A three-year-old presses this with a thumb, all day, to make a toy walk. It sits in a 23.4 × 42.4 mm opening with 10.2 mm corners, in a handset whose surface there is 11.8 mm above its seam; the opening's inner edge is a flat seat at 9.8 mm. Under the middle, a small switch ends 4.6 mm above the seam and clicks after 0.25 mm at about 2 N. Four stops at 7.7 mm, 8 mm either side and 19 mm either way along from the middle, take a hard press of 50 N. It must not fall out, or hold the switch down by itself. Yearly need: 100,000.

I make it a hollow ABS cap, 23 × 42 mm, which leaves 0.2 mm all round, with 1.5 mm walls. It stands 5.7 mm out of the surface, and a 4.5 mm rounding makes it kind to a thumb. Two ribs 0.8 mm high give grip.

A flange 1.6 mm wide runs under the seat and keeps the cap in. Its top lies 0.3 mm below the seat, so the handset never presses the cap onto the switch. Its underside is at 8.3 mm, 0.6 above the stops: the switch clicks first. With the stem right on the switch, though, the stops wouldn't take a hard press in the middle. After the click the flange would have 0.35 mm still to go, and 50 N right over the stem bends the cap by hardly 0.1 mm, so the switch would take the load. So the stem ends 2 mm above the switch, at 6.6 mm, and I ask the key board's designer to fill that gap with a silicone pad of 70 Shore A, 2 ± 0.1 mm thick and 3.5 mm across, fixed to the switch's plunger with neutral-cure silicone glue. Without it the stem never reaches the switch.

Rubber of that hardness has a modulus of about 5.5 MPa. The stem's cross bears on only 4.6 of the pad's 9.6 mm², so the spring lies between 5.5 × 4.6 / 2 = 13 N/mm and 5.5 × 9.6 / 2 = 26 N/mm. It gives 0.08 to 0.16 mm at the click, which so comes after 0.33 to 0.41 mm. The flange lands after 0.6 mm, or 0.5 on the thinnest pad, so at least 0.09 later. By then the pad has given 0.35 mm, or 0.45 if it is the thickest, which takes 26 × 0.45 = 12 N at most. At 50 N the bend of the cap adds up to 3 N to that, and the stops take the rest.

The switch is reached by a stem from the cap's roof. It's a cross of 0.9 mm ribs, because a solid stem would sink the visible face. That is 60% of the roof's 1.5 mm; ribs of 1.15 mm, 77% of it, could still leave a faint mark. The mould parts at the flange, where the line and the gate are hidden.

CAD program (CadQuery, mm):

```python
"""Button. z = 0 is the handset's seam; the middle of the cap, over the switch, is at x = 0, y = 3."""

import cadquery as cq

WALL, DRAFT, RIB_DRAFT = 1.5, 1, 0.6
BOARD_THICK = 1.6
BUTTON = (23, 42)
BUTTON_Y = 3
BUTTON_TOP = 17.5
BUTTON_UNDER, BUTTON_FLANGE = 8.3, 9.5  # the flange lies clear of its seat, so that the shell never holds the key down
KEY_BOARD_Z, KEY_HIGH = -2, 5
KEY_PAD = 2  # silicone of 70 Shore A on the switch's plunger: it gives, so that the flange lands on the stops


def button_form(grow, start, end, draft):
    outline = cq.Sketch().rect(BUTTON[0] + 2 * grow, BUTTON[1] + 2 * grow).vertices().fillet(10 + grow)
    return cq.Workplane("XY", origin=(0, BUTTON_Y, start)).placeSketch(outline).extrude(end - start, taper=draft)


KEY_TOP = KEY_BOARD_Z + BOARD_THICK + KEY_HIGH


def button_cap(inset=0):
    cap = button_form(-inset, BUTTON_UNDER, BUTTON_TOP - inset, RIB_DRAFT)
    return cap.faces(">Z").edges().fillet(4.5 - inset)


part = button_cap().union(button_form(1.6, BUTTON_UNDER, BUTTON_FLANGE, DRAFT)).cut(button_cap(WALL))

# cross-shaped stem, down to the pad
for a, b in ((0.9, 5), (5, 0.9)):
    part = part.union(
        cq.Workplane("XY", origin=(0, BUTTON_Y, BUTTON_TOP - WALL))
        .rect(a, b)
        .extrude(KEY_TOP + KEY_PAD - (BUTTON_TOP - WALL), taper=0.5)
    )

# two grip ribs
part = part.union(
    cq.Workplane("XY", origin=(0, BUTTON_Y, BUTTON_TOP))
    .pushPoints([(0, -5.5), (0, 5.5)])
    .slot2D(11 + 1.8, 1.8)
    .extrude(0.8, taper=25)
)

result = part
```
